An SFP+ plug is locked by a post that catches in its cage. Design the moving piece that carries the post. x runs rearward from the cage's mouth; the nose's latch face is z = 8.55.

- Post 2.65 long, 2.6 wide, 0.65 proud, with a square rear face at x = -2.5. It must enter by itself and hold 90 N.
- The shell offers a groove at x = 1.2 to 2.05, z = 8.7 to 9.3, 11.8 wide, cut by a central slot 6.1 wide. This slot runs from x = 0 to the shell's end at x = 10.8, and opens through its top at z = 9.95. Ahead of x = 0 the slot is 2.9 wide through a roof whose underside is z = 7.75.
- A slider moves 1.8 rearward. Its notches, 1.3 long from x = 1.7, lie at y = ±5.14 to 5.6, open upward from z = 0.3. Its springs push forward with 2.6 N at rest. They are 2 across and lie at y = ±4, z = 7.1, from x = 3.7 to 9.3, open toward the slot. The slider's lug, 1.1 wide, stands in the middle of the slot at x = 9.5, up to z = 9.95. Behind it, from x = 10.2, the slider's bar crosses the slot at z = 8.54 to 9.
- At full travel the whole post must lie below the face.
- A 4.2 cable passes between, axis z = 3.1.
- 200,000 a year.

The slider moves lengthwise near the far face while the post must move down, so a bell crank fits. A ridge 0.7 mm across rocks in the groove at x = 1.6, z = 8.9. Two legs, 7.2 mm apart, straddle the cable and end in round 1.2 mm feet in the notches.

The feet are 7.9 mm from the pivot, so 1.8 mm turns the latch 13°. The post's rear corner, 4.1 mm ahead of the pivot, then sinks 0.3 mm below the face. At rest the springs hold it up with 2.6 x 7.85 = about 20 N mm.

Nickel-plated zinc, die cast, forms post, ridge and legs together. A keel 4.2 mm wide stiffens the tongue and stops it against the roof. With 90 N on the post, direct pull and bending give 90/5.5 + 90 x 1.27/1.25 = 108 MPa there. A ramp on the post's front passes the cage's tab.

Behind the ridge a tail fills the slot. Its two skirts keep the springs in and end at x = 9.9, ahead of the slider's bar; over the bar the tail is only 0.7 mm thick. A notch 2 mm wide clears the lug.

The part in FreeCAD (millimetres):

```python
"""SFP latch."""

import FreeCAD as App
import Part
from FreeCAD import Vector
from math import radians, tan

DRAFT = 1
FIT = 0.1
S_H = 8.55
S_POST_X, S_POST_W, S_POST_H = (-5.15, -2.5), 2.6, 0.65
S_HIGH = 9.95
S_BLOCK = 10.8
S_WALL = 0.8
LATCH_W, LATCH_FRONT, LATCH_NOTCH, LATCH_T = 5.8, 0.2, (9, 2), 0.7
PIVOT = (1.6, 8.9)
PIVOT_D = 0.7
FOOT = (2.4, 1.05)
FOOT_D = 1.2
YOKE_X, YOKE_W, YOKE_GAP, LATCH_SPLIT, SKIRT_Z, SKIRT_END = (1.2, 3), 11.6, 7.2, S_H - S_WALL, 6.2, 9.9
KEEL_FRONT, KEEL_W, KEEL_Z = -4.2, 4.2, 6.9
S_SEAT_ROOT = 4.4

X, Y, Z = Vector(1, 0, 0), Vector(0, 1, 0), Vector(0, 0, 1)


def across(width, centre=0):
    return centre - width / 2, centre + width / 2


def pad(x, y, z, taper=DRAFT):
    """A block with the plan x by y at z[0], drafted toward z[1]."""
    a, b, height = (x[1] - x[0]) / 2, (y[1] - y[0]) / 2, abs(z[1] - z[0])
    inset = height * tan(radians(taper))
    # The wedge narrows along its own y, which is then turned up or down
    block = Part.makeWedge(-a, 0, -b, inset - b, inset - a, a, height, b, b - inset, a - inset)
    block.rotate(Vector(0, 0, 0), X, 90 if z[1] > z[0] else -90)
    block.translate(Vector(sum(x) / 2, sum(y) / 2, z[0]))
    return block


def side_profile(points, width):
    """An outline in x and z, extruded to both sides."""
    outline = [Vector(x, -width / 2, z) for x, z in points]
    return Part.Face(Part.makePolygon(outline + outline[:1])).extrude(Y * width)


def edges_along(shape, axis):
    return [e for e in shape.Edges if abs(e.tangentAt(e.FirstParameter).dot(axis)) > 0.999]


def top_face(shape):
    return max(shape.Faces, key=lambda f: f.CenterOfMass.z)


def sfp_latch_outside():
    face, (tip, shoulder), (x, z), r = S_H - FIT / 2, S_POST_X, PIVOT, PIVOT_D / 2
    body = pad((LATCH_FRONT, S_BLOCK), across(LATCH_W), (LATCH_SPLIT, S_HIGH))
    # Tongue, and the latch post with its lead-in
    post = pad((tip, 1), across(S_POST_W), (LATCH_SPLIT, S_H + S_POST_H), taper=0)
    post = post.makeFillet(0.5, edges_along(post, Z))
    lead_in = side_profile([(tip, face), (shoulder - 1, S_H + S_POST_H), (tip, S_H + S_POST_H)], LATCH_W)
    body = (
        body.fuse(post)
        .cut(lead_in)
        .cut(pad((shoulder, LATCH_FRONT + FIT / 2), across(LATCH_W), (face, S_HIGH), taper=0))
    )
    # The yoke: a round ridge to rock on, and two legs with round feet
    body = body.fuse(side_profile(
        [(YOKE_X[0], LATCH_SPLIT), (x - r, z), (x + r, z), (x + r, z - 0.6), (YOKE_X[1], LATCH_SPLIT),
         (FOOT[0] + FOOT_D / 2, FOOT[1]), (FOOT[0] - FOOT_D / 2, FOOT[1])], YOKE_W))
    for centre, d in ((PIVOT, PIVOT_D), (FOOT, FOOT_D)):
        body = body.fuse(Part.makeCylinder(d / 2, YOKE_W, Vector(centre[0], -YOKE_W / 2, centre[1]), Y))
    return body.removeSplitter()


under = S_HIGH - LATCH_T
flank_root = YOKE_W / 2 - LATCH_SPLIT * tan(radians(DRAFT))
left_flank = pad((0, S_SEAT_ROOT), (flank_root, YOKE_W), (0, LATCH_SPLIT))
right_flank = pad((0, S_SEAT_ROOT), (-YOKE_W, -flank_root), (0, LATCH_SPLIT))
gap = pad((0, S_SEAT_ROOT), across(YOKE_GAP), (0, SKIRT_Z), taper=2 * DRAFT)
gap = gap.makeFillet(0.5, edges_along(top_face(gap), X))
latch = sfp_latch_outside().cut(left_flank).cut(right_flank).cut(gap)

# The keel stiffens the tongue and stops it against the shell; two skirts keep the springs in
channel = pad((YOKE_X[1], S_BLOCK + 1), across(KEEL_W), (SKIRT_Z, under), taper=2 * DRAFT)
channel = channel.makeFillet(0.4, edges_along(top_face(channel), X))
notch = pad((LATCH_NOTCH[0], S_BLOCK + 1), across(LATCH_NOTCH[1]), (under, S_HIGH), taper=0)
notch = notch.makeFillet(0.7, edges_along(notch, Z))
latch = (
    latch.fuse(pad((KEEL_FRONT, PIVOT[0]), across(KEEL_W), (LATCH_SPLIT, KEEL_Z)))
    .fuse(pad((PIVOT[0], S_BLOCK), across(LATCH_W), (LATCH_SPLIT, SKIRT_Z)))
    .cut(channel)
    .cut(pad((SKIRT_END, S_BLOCK + 1), across(YOKE_W), (SKIRT_Z, under)))
    .cut(notch)
)

result = latch.removeSplitter()
Part.show(result)
```
